A toy quadcopter holds its height by a barometer chip on its circuit board. Air from the propellers blows through the vented shell and would upset the reading, so the chip needs a cover that passes slow pressure changes and damps gusts.

Measured from the chip's centre on the board:
- the side of the charging jack is 2.6 mm away;
- on another side, a battery lead is soldered at 4.3 mm;
- an antenna wire runs 6 mm above the board, 2.3 mm to one side, and must not be pushed.

The cover stays put through crashes, weighs next to nothing and is placed by hand. The chip's port must stay open. 200,000 a year.

Gusts have to be slowed without sealing the port, which is what open-cell foam does. A steel-rule die cuts it at almost no cost per piece.

The jack limits the width. A square of 4.5 mm reaches 2.25 mm from the chip's centre and leaves 0.35 mm beside the jack; being square, it can be placed any way round. At 4 mm high it gives the air a long path and still stops 2 mm under the antenna. The corners are rounded to 0.8 mm. Two dots of glue beside the chip hold it, so none gets near the port.

The part in CadQuery (millimetres):

```python
"""Barometer foam."""

import cadquery as cq

BARO_FOAM = 4.5
BARO_FOAM_T = 4
FOAM_CORNER = 0.8

result = (
    cq.Workplane("XY")
    .rect(BARO_FOAM, BARO_FOAM)
    .extrude(BARO_FOAM_T)
    .edges("|Z")
    .fillet(FOAM_CORNER)
)
```
